- Closes the arm clamp of a small quadcopter from above and carries its electronics.
- Origin at the frame's centre, x across, y forward, mm.
- Below: four 5 mm thick arms, 37° off the x axis. M3 screws come up through them at 13 and 36 from the centre and must find threads here. Thrust pushes up with 67 N at each outer screw and puts 375 N of compression across the line x = 0.
- Above: an electronics stack on a 30.5 square, fixed with M3 screws from the top. Arms lie directly under these four points, each with a 4.2 mm hole that takes the screw's tip; nothing else may protrude below.
- Also above: four standoffs, 5 across, at (±15, ±26.4), screwed M3 from below. They share a 40 N deck load, up or down.
- The shop works in flat sheet and has no carbon or glass laminate; its own stock serves for fit frames only.
- Quantity: 5,000 a year.

Threads cut in 2.5 mm of laminate would strip, so the plate takes steel press nuts in 4.2 mm holes. The eight for the arm screws go in from above, and the screws pull their flanges down onto the plate. The four for the stack are pulled upward, so their flanges sit underneath in seats 6.2 mm across and 1.1 mm deep. A 1 mm flange then stays 0.1 mm clear of the arm.

The shape is an X, 70 by 60 mm, that covers the clamp screws. Four ears, 6.8 mm wide, reach out to the standoffs. At x = 0 the section is 28.5 mm wide beside a 7 mm centre hole, and 375 N gives about 5 MPa.

It is routed from phenolic laminate for fit frames, and from carbon for those that fly. Seats and edge chamfers are all on the underside, so one set-up does it; tumbling breaks the upper edges.

The model, in build123d:

```python
"""Middle plate. Clamps the arm roots, and carries the stack and, on its ears, the short standoffs."""

import math
from build123d import *

EDGE = 0.3  # chamfer that keeps the cut edges from wires and fingers; the other edges are broken by tumbling
M3_CLEAR = 3.2
MIDDLE_T = 2.5
ARM_ANGLE = 37  # off the cross axis: a wide X
ARM_SCREWS_R = (13, 36)
MIDDLE_POST = (15, 26.4)  # short ones on the middle plate: one pair ahead of the arms, one behind
POST_EAR, EAR_ROUND = 3.4, 3.3  # round each short standoff
EAR_IN, EAR_OUT, EAR_END = MIDDLE_POST[0] - POST_EAR, MIDDLE_POST[0] + POST_EAR, MIDDLE_POST[1] + POST_EAR
MIDDLE_EAR = [(EAR_IN, 21, 3), (EAR_IN, EAR_END, EAR_ROUND), (EAR_OUT, EAR_END, EAR_ROUND), (EAR_OUT, 24, 1.5)]
MIDDLE_EDGE = [(0, 15.9, 20), *MIDDLE_EAR, (29, 28.6, 4), (35.2, 22.6, 4), (35.2, 18.6, 4), (19.1, 0, 10)]
MIDDLE_BORE = 7
STACK_PITCH = 30.5  # mates a 30.5 x 30.5 stack, which is screwed on from above into four M3 press nuts
NUT_HOLE = 4.2
NUT_SEAT_D, NUT_SEAT_DEPTH = 6.2, 1.1  # sinks a stack nut's flange into the underside, clear of the arm


def turned(x, y, angle):
    a = math.radians(angle)
    return x * math.cos(a) - y * math.sin(a), x * math.sin(a) + y * math.cos(a)


def mirror_x(corners):
    return [(-c[0], *c[1:]) for c in corners]


def mirror_y(corners):
    return [(c[0], -c[1], *c[2:]) for c in corners]


def both_sides(half):
    """A whole outline from its right half."""
    return half + mirror_x([c for c in half if c[0]])[::-1]


def both_ends(half):
    """A whole outline from the half above the x axis."""
    return half + mirror_y([c for c in half if c[1]])[::-1]


def pair(place):
    return [place, *mirror_x([place])]


def four(place):
    return pair(place) + mirror_y(pair(place))


def square(pitch, y=0):
    return [(u, y + v) for u, v in four((pitch / 2, pitch / 2))]


def profile(corners):
    """The face inside an outline."""
    with BuildSketch(mode=Mode.PRIVATE) as sketch:
        with BuildLine():
            FilletPolyline([c[:2] for c in corners], radius=[c[2] for c in corners], close=True)
        make_face()
    return sketch.sketch


def flat_edges(part, *levels):
    return [edge for z in levels for edge in part.edges() if all(abs((edge @ t).Z - z) < 1e-4 for t in (0, 0.5, 1))]


CLAMP_HOLES = [p for r in ARM_SCREWS_R for p in four(turned(r, 0, ARM_ANGLE))]
MIDDLE_POSTS = four(MIDDLE_POST)
MIDDLE_OUTLINE = both_sides(both_ends(MIDDLE_EDGE))
STACK_HOLES = square(STACK_PITCH)

with BuildPart() as plate:
    extrude(profile(MIDDLE_OUTLINE), MIDDLE_T, dir=(0, 0, 1))
    Hole(MIDDLE_BORE / 2)
    chamfer(flat_edges(plate, 0), EDGE)
    with Locations(CLAMP_HOLES):
        Hole(NUT_HOLE / 2)
    with Locations(MIDDLE_POSTS):
        Hole(M3_CLEAR / 2)
    with Locations(Plane.YX):
        with Locations(STACK_HOLES):
            CounterBoreHole(NUT_HOLE / 2, NUT_SEAT_D / 2, NUT_SEAT_DEPTH)

result = plate.part
```
